A drone motor has to hang under an arm that is only 5 mm thick. Your plate goes between them. Datum: motor axis and the motor's mounting face, z up, x along the arm.

The motor has four M3 holes on a 16 mm circle, at 45° to the arm. Its shaft's retaining head, 5.6 mm across, turns at the centre, level with the mounting face, and needs free room above it.

The arm rests on the plate at z = 2, over a notch 19.6 mm long centred on the axis. Outside that notch the arm comes down to z = 0. A clamp above presses on the plate round each screw, over a radius of 3.1 mm.

The motor pushes up with 20 N and twists about its axis with up to 0.2 N·m; the plate alone must stop that twist. Air for the propeller passes by. 600 a year.

The notch depth sets 2 mm sheet. I take 7075-T6, since the screws press it hard against the arm and it must not creep.

Twist decides the shape. The plate is 24 mm long, longer than the arm's notch, and each end is forked, 5.1 mm wide, to straddle the arm. Over about 22 mm between the forks, 0.2 N·m is only 9 N on each. The prongs taper from about 3 mm at their roots to 1 mm at their tips. Corner reliefs let the forks come up square against the ends of the notch.

Round each 3.2 mm screw hole a lobe of 3.2 mm radius carries the clamp's foot. Between the lobes the plate draws in to let air past, and is about 17.7 mm wide overall. The centre hole, 6.8 mm, leaves 0.6 mm round the turning head. Holes and forks are cut from one zero, because together they place the motor on the arm.

The part in build123d (millimetres):

```python
"""Motor plate."""

from math import cos, radians
from build123d import *

PLATE_T = 2
ARM_T = 5  # set to the sheet as measured: every slot follows it
PLAY = 0.1  # of a slot on its tenon
RELIEF_R = 0.8  # corner reliefs for a 1.5 cutter
M3_HOLE = 3.2
PAD_SEAT_L = 19.6
MOTOR_PCD = 16  # the standard "16 x 16" motor mount: four M3 on a 16 circle
MOTOR_HOLE = MOTOR_PCD / 2 * cos(radians(45))
PAD_L, PAD_END_W, PAD_BORE = 24, 7.2, 6.8
PAD_LOBE, PAD_WAIST = (5.8, 9.7, 3.2), (0, 6, 6)


def square(pitch, y=0):
    return [(i * pitch / 2, y + j * pitch / 2) for i in (1, -1) for j in (1, -1)]


MOTOR_HOLES = square(2 * MOTOR_HOLE)


def outline(points):
    """A polygon through (x, y) or (x, y, corner radius)."""
    corners = [p[:2] for p in points]
    if sum(a[0] * b[1] - a[1] * b[0] for a, b in zip(corners, corners[1:] + corners[:1])) < 0:
        corners.reverse()
    with BuildSketch(mode=Mode.PRIVATE) as shape:
        Polygon(*corners, align=None)
        for x, y, radius in (p for p in points if len(p) == 3):
            fillet(shape.vertices().sort_by_distance((x, y, 0))[0], radius)
    return shape.sketch


def both_sides(half):
    return half + [(-x, *rest) for x, *rest in reversed(half) if x]


quarter = [(PAD_L / 2, PAD_END_W / 2), PAD_LOBE]
half = [(x, -y, *r) for x, y, *r in [PAD_WAIST, *reversed(quarter)]] + quarter + [PAD_WAIST]
blank = outline(both_sides(half))
fork_w, fork_x = ARM_T + PLAY, (PAD_SEAT_L - PLAY) / 2
with BuildPart() as plate:
    extrude(blank, PLATE_T, dir=(0, 0, 1))
    with BuildSketch():  # a fork at each end straddles the arm
        with PolarLocations(fork_x, 2):
            Rectangle(PAD_L / 2, fork_w, align=(Align.MIN, Align.CENTER))
            with GridLocations(0, fork_w - 2 * RELIEF_R, 1, 2):
                Circle(RELIEF_R)
    extrude(amount=PLATE_T, mode=Mode.SUBTRACT)
    Hole(PAD_BORE / 2)
    with Locations(MOTOR_HOLES):
        Hole(M3_HOLE / 2)

result = plate.part
```
